Between a robot's tool face and a gripper's frame plate there has to be a spacer. The tool face offers a 63 mm centring bore, ten M10 threads on a 125 mm circle at 30° steps, with two opposite places left out, and a 10 mm dowel in one of those, standing out 12 mm. The frame below is a 12 mm plate with a 56 mm hole in its middle. Cylinders 124 mm tall stand on it and must stay under the tool face. A signal cable and an air hose, 8 mm each, come down the centre and have to get out sideways above the frame. The tool drive can twist the joint with up to 1.8 kN m. The frame must fit in one position only. 200 a year.

The cylinders set the length: 134 mm between the faces leaves 10 mm above them. The shape is round, so it is turned from 6061-T6 bar, with the holes drilled in a jig.

The top flange is 160 mm across and 14 mm thick, with a 6 mm spigot for the centring bore. Below it a 92 mm barrel has a 46 mm bore for the lines. Its 23 mm wall is thick enough for six M10 threads on a 69 mm circle, midway in the wall with 6.5 mm on either side. So the lower end needs no flange, and the barrel leaves room for the cylinders.

Two 24 mm windows, 50 mm down, open the barrel; one lets both lines out. At that section 1.8 kN m makes about 16 MPa of shear.

Two 8 mm dowels at the lower end stand 120° apart, not opposite, so the frame goes on one way only. A 5 mm long spigot also enters the frame's hole, with 0.3 mm of play.

CAD program (CadQuery, mm):

```python
"""Spool."""

import math
import cadquery as cq

LEAD = 0.8  # lead-in chamfer of seats, spigots and shaft ends
PLAY = 0.06
CLEAR = {3: 3.4, 4: 4.5, 5: 5.5, 6: 6.6, 8: 9, 10: 11, 12: 13.5, 16: 17.5, 20: 22}  # clearance holes


def polar(r, angle, centre=(0, 0)):
    return centre[0] + r * math.cos(math.radians(angle)), centre[1] + r * math.sin(math.radians(angle))


def ring(d, count, start=0, centre=(0, 0)):
    """A bolt circle."""
    return [polar(d / 2, start + 360 * k / count, centre) for k in range(count)]


FLANGE_PILOT = 160
FLANGE_BORE = 63
TOOL_BOLTS = [polar(62.5, a) for a in range(0, 360, 30) if a % 180 != 90]
TOOL_DOWELS = ring(125, 2, 90)
SPOOL_H, SPOOL_FLANGE_T, SPOOL_D, SPOOL_BORE, SPOOL_WINDOW_D, SPOOL_SCREWS = 134, 14, 92, 46, 24, ring(69, 6)
SPOOL_DOWELS = [polar(37, a) for a in (90, 210)]  # the frame goes on one way only


def shaft(*steps, bore=0):
    """A stepped shaft from (diameter, z0, z1), with a lead-in on each outer corner."""
    profile = [(bore, steps[0][1])]
    for before, (d, z0, z1), after in zip([(0,), *steps], steps, [*steps[1:], (0,)]):
        profile += [(d - 2 * LEAD, z0), (d, z0 + LEAD)] if d > before[0] + 2 * LEAD else [(d, z0)]
        profile += [(d, z1 - LEAD), (d - 2 * LEAD, z1)] if d > after[0] + 2 * LEAD else [(d, z1)]
    profile.append((bore, steps[-1][2]))
    return (
        cq.Workplane("XZ")
        .polyline([(d / 2, z) for d, z in profile])
        .close()
        .revolve(360, (0, 0, 0), (0, 1, 0))
    )


def make_spool():
    spool = shaft(
        (SPOOL_BORE + 10 - 0.3, -SPOOL_H - 5, -SPOOL_H),
        (SPOOL_D, -SPOOL_H, -SPOOL_FLANGE_T),
        (FLANGE_PILOT, -SPOOL_FLANGE_T, 0),
        (FLANGE_BORE - PLAY, 0, 6),
        bore=SPOOL_BORE,
    )
    top = cq.Workplane("XY")
    bottom = cq.Workplane("XY", origin=(0, 0, -SPOOL_H))
    return (
        spool
        .cut(top.pushPoints(TOOL_BOLTS).circle(CLEAR[10] / 2).extrude(-SPOOL_FLANGE_T))
        .cut(top.pushPoints(TOOL_DOWELS[:1]).circle(10 / 2).extrude(-SPOOL_FLANGE_T))
        .cut(bottom.pushPoints(SPOOL_SCREWS).circle(10 / 2).extrude(24))
        .cut(bottom.pushPoints(SPOOL_DOWELS).circle(8 / 2).extrude(10))
        .cut(cq.Workplane("XZ").center(0, -50).circle(SPOOL_WINDOW_D / 2).extrude(SPOOL_D, both=True))
    )


result = make_spool()
```
